- Closes the open back of a pedestal in which a hoist pulley turns at 250 rpm, so that no hand or loose cable gets in.
- Datum: top of the base beam, and the rear edges of the pedestal's two side plates (y = 0, positive to the rear).
- Side plates: 12 mm thick, outer faces 96 mm apart, 220 mm high.
- Pulley flanges: 160 mm in diameter, axis 110 mm up, reaching y = -12.
- A belt 50 mm wide and 4.5 mm thick rises out of the pedestal's top; its back runs at y = -14.5.
- The pedestal's top plate, 20 mm thick, lies on the side plates and ends at y = -32, in front of the belt.
- The lift carriage passes at y = 13.
- Fitters remove the part to inspect the belt. Dry hall, no load but a knock.
- 40 a year.

Only 13 mm lies between the side plates and the passing carriage, so the guard is a flat sheet screwed on from behind, not a box. In 1.5 mm sheet with low button heads it takes up about 4 mm of that room.

It is as wide as the pedestal, 96 mm, and starts 3 mm above the beam. Its lower corners are cut out 18 x 5 mm for the side plates' welds. At the top it folds forward over the side plates. The lip reaches y = -27, 5 mm short of the top plate, which leaves room for a weld at that plate's edge. A notch 58 mm wide lets the belt through, with 4 mm on each side of it and 4.5 mm behind its back; it is open to the front, so the guard comes off with the belt in place. The lip also stiffens the free edge. Four 5.5 mm holes, 84 mm apart across, meet the middles of the side plates' edges, where M5 threads fit in the 12 mm.

A plain lip that ends at y = -10, on a sheet that starts 8 mm above the beam, does not keep fingers and loose cables out: 11 mm stays open on each side of the belt, and 8 mm along the beam.

The guard comes on from behind the belt, so it can't close the 13 mm between the belt and the top plate. The pedestal's designer is asked to weld a bar 54 mm long, 8 mm deep and 10 mm high to the middle of the top plate's rear edge, flush with its underside. It stands in the notch's mouth with 2 mm to spare at each end, and leaves 32 - 8 - 19 = 5 mm in front of the belt. Without that bar, fingers and loose cables can still get in there.

Galvanised sheet needs no paint. One laser cut and one bend suit 40 a year, with no tool to pay for.

CAD program (CadQuery, mm):

```python
"""Hoist guard.

Its origin lies on the brief's datum, midway across, but its y points up and its z to the rear.
The constants are places on the whole crane, where HOIST_GUARD is the part's own frame.
"""

import cadquery as cq

CLEARANCE = {3: 3.4, 4: 4.5, 5: 5.5, 6: 6.6, 8: 9, 10: 11, 12: 13.5, 16: 17.5}
BEAM_H = 160
BEAM_Z = 235
BEAM_TOP = BEAM_Z + BEAM_H / 2
COVER_T = 1.5
MAST_LOW = 575
FOOT_T = 20
HOIST_Y = 625
HOIST_Z = 425
PEDESTAL_X = 48
PEDESTAL_T = 12
PEDESTAL_H = MAST_LOW - 2 * FOOT_T - BEAM_TOP
PEDESTAL_REAR = 92
HOIST_GUARD = cq.Plane(origin=(0, HOIST_Y + PEDESTAL_REAR, BEAM_TOP), xDir=(-1, 0, 0), normal=(0, 1, 0))

mid, top = COVER_T / 2, PEDESTAL_H + 3

# a folded sheet, with a bend of one thickness inside radius
cover = (
    cq.Workplane("YZ")
    .moveTo(3, COVER_T)
    .lineTo(top + mid - 2 * COVER_T, COVER_T)
    .tangentArcPoint((2 * COVER_T, -2 * COVER_T))
    .lineTo(top + mid, -27)
    .lineTo(top - mid, -27)
    .lineTo(top - mid, -COVER_T)
    .tangentArcPoint((-COVER_T, COVER_T))
    .lineTo(3, 0)
    .close()
    .extrude(PEDESTAL_X, both=True)
)

# the belt's way through the lip
cover = cover.cut(
    cq.Workplane("XY", origin=(0, top, -28)).rect(2 * 29, 2 * COVER_T).extrude(18)
)

# room for the side plates' welds
cover = cover.cut(
    cq.Workplane("XY", origin=(0, 5.5, 0))
    .pushPoints([(-(PEDESTAL_X - 9), 0), (PEDESTAL_X - 9, 0)])
    .rect(18, 5)
    .extrude(COVER_T)
)

# clearance holes for the M5 button screws
cover = cover.cut(
    cq.Workplane("XY", origin=(0, HOIST_Z - HOIST_GUARD.origin.z, 0))
    .rarray(2 * (PEDESTAL_X - PEDESTAL_T / 2), 2 * 90, 2, 2)
    .circle(CLEARANCE[5] / 2)
    .extrude(COVER_T)
)

result = cover
```
